- Middle block of an air-piloted 5/3 valve; supply feeds both outlets when centred. 20,000 a year.
- Datum: bore axis, mid-length; x along, y across, z up. Neighbours, 22 x 35 mm, join at x=±25.
- Spool: travels ±3 in a 9 mm bore reaching x=±30; 9.4 mm seals at ±1.75, ±15.55, ±25.65.
- Ports (x,y), studs to 8 mm: top G 1/4 (−10.5,1.5), (10.5,−1.5); underside G 1/4 (0,0), G 1/8 (±18,0).
- Fixings: M4 across at x=±10, z=−11; M3 upright at (−19,8.5), (19,−8.5), heads sunk.
- End screws: M3 at (y,z) (−7.5,14), (7.5,−14) on the right, y reversed on the left; tips 0.1 mm past the joint (0.6 on the left), in 5.4 x 6.3 sockets.
- Right piston's 12.6 mm hollow closes 5 mm over the end.
- Left: the centring spring's seat, 15.5 mm with a 6.3 mm hole, rests on the body's end at x=−30, which helps to set the spool's centre.
- Plug ball, 3 mm, flush in front (y=−11) at x=0, z=12.5.
- 8 bar; proof 15.

The end screws barely pass the joint, so their threads must come out to meet them: 5.2 mm bosses, 6 long, fit the neighbours' sockets. Their blind holes stop 0.8 mm short of the recesses for the upright screws. An 11.6 mm spigot, 5 long, carries the bore out to x = ±30 and, on the right, fits inside the piston; on the left, its end face holds the spring's seat.

I saw the blank from an aluminium extrusion, bore and groove it on the lathe, mill the ends back to the joint faces around the spigots and bosses, mill the ports and hone the bore. Paint comes last.

Five 12 mm chambers lie at 0, ±8.8 and ±19.3. The outer four are off their ports' centres, which leaves 6.5 mm of land for the exhaust seal's travel and at least 0.9 mm of metal to the next port. Slots make the connection. Every land is rounded to 9.96 mm at its ends, so the 9.4 mm seals enter without being cut. Ports are milled flat 12 deep, 1 mm short of the bore, which a drill's point would pierce, and give 8 mm of full G 1/4 thread.

CAD program (FreeCAD, mm):

```python
"""Body."""

import math
import FreeCAD as App
import Part
from FreeCAD import Vector

WIDTH, HEIGHT, CORNER_R = 22, 35, 1
BODY_L = 50
EDGE_BREAK = 0.2
# Threads: d, pitch, drill, mouth
G14 = (13.157, 1.337, 11.8, 14.2)  # ISO 228 G1/4
G18 = (9.728, 0.907, 8.8, 10.5)  # ISO 228 G1/8
M3 = (3, 0.5, 2.5, 3.3)
OUTLETS = [(-10.5, 1.5), (10.5, -1.5)]  # 4 and 2
EXHAUSTS = [(-18, 0), (18, 0)]  # 5 and 3, either side of supply 1
PORT_DEPTH, PORT_THREAD = 12, 10  # milled flat, and tapped
SUPPLY_SLOT_L, SUPPLY_SLOT_W = 11.6, 5
SLOT_W, OUTLET_SLOT_L, EXHAUST_SLOT_L = 4, 10.8, 7.9  # from port to chamber
SLOT_END = 2  # the slots' depth, from the axis
BORE_D, CHAMBER_D = 9, 12
SPIGOT_D, SPIGOT_L = 11.6, 5  # carries the bore on past each joint face, for the end seals
OUTLET_CHAMBER, EXHAUST_CHAMBER, SUPPLY_CHAMBER_W = 8.8, 19.3, 6  # two places and a width
CHAMBERS = [(-EXHAUST_CHAMBER, SLOT_W), (-OUTLET_CHAMBER, SLOT_W), (0, SUPPLY_CHAMBER_W),
            (OUTLET_CHAMBER, SLOT_W), (EXHAUST_CHAMBER, SLOT_W)]
OUTLET_SLOTS = [(-OUTLET_CHAMBER, OUTLETS[0][1]), (OUTLET_CHAMBER, OUTLETS[1][1])]
EXHAUST_SLOTS = [(-EXHAUST_CHAMBER, 0), (EXHAUST_CHAMBER, 0)]
LEAD_R, LEAD_L = 1.5, 1.1  # both ends of every land are rounded off, to 0.28 outside the fitted seals
LEAD_D = BORE_D + 2 * (LEAD_R - math.sqrt(LEAD_R ** 2 - LEAD_L ** 2))
BODY_END = BODY_L / 2
BORE_END = BODY_END + SPIGOT_L
WALLS = [-BORE_END, *[x + side * width / 2 for x, width in CHAMBERS for side in (-1, 1)], BORE_END]
LANDS = list(zip(WALLS[::2], WALLS[1::2]))
SIDE_HOLES, SIDE_HOLE_D = [(-10, -11), (10, -11)], 4.3  # (x, z from the axis), for M4
TOP_HOLES, TOP_HOLE_D = [(-19, 8.5), (19, -8.5)], 3.2  # (x, y), for M3 into a manifold
RECESS_W, RECESS_DEPTH = 6, 3
BALL_D, BALL_Z = 3, 12.5  # height from the axis
BALL_SEAT_D, BALL_SEAT_DEPTH, BALL_DRILL = 2.95, 2.5, 2.8  # reamed for a press fit; the ball bottoms flush
SCREWS = [(-7.5, 14), (7.5, -14)]
BOSS_D = 5.2
BOSS_L = 6
TAP_DEPTH, TAP_DRILL_DEPTH = 7.4, 8.2  # blind, 0.8 short of the recesses
ORIGIN, X, Y, Z = Vector(0, 0, 0), Vector(1, 0, 0), Vector(0, 1, 0), Vector(0, 0, 1)


def hole_tool(*steps):
    """What a stepped hole takes away: (diameter, depth) pairs down -z from its mouth."""
    points = [ORIGIN, *[Vector(d / 2, 0, -depth) for d, depth in steps], Vector(0, 0, -steps[-1][1]), ORIGIN]
    return Part.Face(Part.makePolygon(points)).revolve(ORIGIN, Z, 360)


def tapped(thread, length, depth):
    """A countersunk, tapped hole with a flat floor."""
    d, pitch, drill, mouth = thread
    return hole_tool((mouth, 0), (d, (mouth - d) / 2), (d, length), (drill, length), (drill, depth))


def make_block(length):
    """A length of the common section, along +x from 0."""
    block = Part.makeBox(length, WIDTH, HEIGHT, Vector(0, -WIDTH / 2, -HEIGHT / 2))
    return block.makeFillet(CORNER_R, [e for e in block.Edges if abs(e.CenterOfMass.x - length / 2) < 1e-6])


def make_slot(x, y, length, width, z, height):
    """A round-ended slot, long in y and centred on (x, y), from z up."""
    r = width / 2
    s = length / 2 - r
    a, b = Vector(x + r, y - s, z), Vector(x + r, y + s, z)
    c, d = Vector(x - r, y + s, z), Vector(x - r, y - s, z)
    outline = [Part.LineSegment(a, b), Part.Arc(b, Vector(x, y + s + r, z), c),
               Part.LineSegment(c, d), Part.Arc(d, Vector(x, y - s - r, z), a)]
    return Part.Face(Part.Wire([g.toShape() for g in outline])).extrude(Vector(0, 0, height))


def make_land(a, b):
    """The bore through one land, from x = a to b, widening at both ends."""
    half = math.asin(LEAD_L / LEAD_R) / 2
    mid_x, mid_r = LEAD_L - LEAD_R * math.sin(half), bore_r + LEAD_R * (1 - math.cos(half))
    a0, a1, a2 = Vector(a, 0, 0), Vector(a, lead_r, 0), Vector(a + LEAD_L, bore_r, 0)
    b0, b1, b2 = Vector(b, 0, 0), Vector(b, lead_r, 0), Vector(b - LEAD_L, bore_r, 0)
    outline = [Part.LineSegment(a0, a1), Part.Arc(a1, Vector(a + mid_x, mid_r, 0), a2),
               Part.LineSegment(a2, b2), Part.Arc(b2, Vector(b - mid_x, mid_r, 0), b1),
               Part.LineSegment(b1, b0), Part.LineSegment(b0, a0)]
    return Part.Face(Part.Wire([g.toShape() for g in outline])).revolve(ORIGIN, X, 360)


top, bottom, front = HEIGHT / 2, -HEIGHT / 2, -WIDTH / 2
bore_r, lead_r, chamber_r = BORE_D / 2, LEAD_D / 2, CHAMBER_D / 2
body = make_block(BODY_L).translated(Vector(-BODY_END, 0, 0))

# Both ends alike: a spigot and two tapped bosses
studs = [Part.makeCylinder(SPIGOT_D / 2, SPIGOT_L, Vector(BODY_END, 0, 0), X)]
studs += [Part.makeCylinder(BOSS_D / 2, BOSS_L, Vector(BODY_END, y, z), X) for y, z in SCREWS]
body = body.fuse(studs + [s.rotated(ORIGIN, Z, 180) for s in studs])
tap = tapped(M3, TAP_DEPTH, TAP_DRILL_DEPTH).rotated(ORIGIN, Y, 90)
taps = [tap.translated(Vector(BODY_END + BOSS_L, y, z)) for y, z in SCREWS]
body = body.cut(taps + [t.rotated(ORIGIN, Z, 180) for t in taps])

# Bore: six lands with rounded ends, and the chambers between them
bore = [make_land(a, b) for a, b in LANDS]
bore += [Part.makeCylinder(chamber_r, width, Vector(x - width / 2, 0, 0), X) for x, width in CHAMBERS]
body = body.cut(bore[0].multiFuse(bore[1:]).removeSplitter())

# Ports
port = tapped(G14, PORT_THREAD, PORT_DEPTH)
body = body.cut([port.translated(Vector(x, y, top)) for x, y in OUTLETS])
body = body.cut(port.rotated(ORIGIN, X, 180).translated(Vector(0, 0, bottom)))
port = tapped(G18, PORT_THREAD, PORT_DEPTH).rotated(ORIGIN, X, 180)
body = body.cut([port.translated(Vector(x, y, bottom)) for x, y in EXHAUSTS])

# Passages from the ports to their chambers
slot_depth = HEIGHT / 2 - SLOT_END
passages = [make_slot(x, y, OUTLET_SLOT_L, SLOT_W, SLOT_END, slot_depth) for x, y in OUTLET_SLOTS]
passages += [make_slot(x, y, EXHAUST_SLOT_L, SLOT_W, bottom, slot_depth) for x, y in EXHAUST_SLOTS]
passages.append(make_slot(0, 0, SUPPLY_SLOT_L, SUPPLY_SLOT_W, bottom, slot_depth))
body = body.cut(passages)

# The ball's seat
seat = hole_tool((BALL_SEAT_D, 0), (BALL_SEAT_D, BALL_SEAT_DEPTH), (BALL_DRILL, BALL_SEAT_DEPTH),
                 (BALL_DRILL, BALL_D))
body = body.cut(seat.rotated(ORIGIN, X, 90).translated(Vector(0, front, BALL_Z)))

# Fixing holes; the upright ones lie in recesses that open to the sides
side_hole = hole_tool((SIDE_HOLE_D + 2 * EDGE_BREAK, 0), (SIDE_HOLE_D, EDGE_BREAK), (SIDE_HOLE_D, WIDTH))
side_hole = side_hole.rotated(ORIGIN, X, 90)
body = body.cut([side_hole.translated(Vector(x, front, z)) for x, z in SIDE_HOLES])
body = body.cut([Part.makeCylinder(TOP_HOLE_D / 2, HEIGHT, Vector(x, y, bottom)) for x, y in TOP_HOLES])
body = body.cut([make_slot(x, 2 * y, 2 * abs(y) + RECESS_W, RECESS_W, top - RECESS_DEPTH, RECESS_DEPTH)
                 for x, y in TOP_HOLES])

result = body.removeSplitter()
Part.show(result)
```
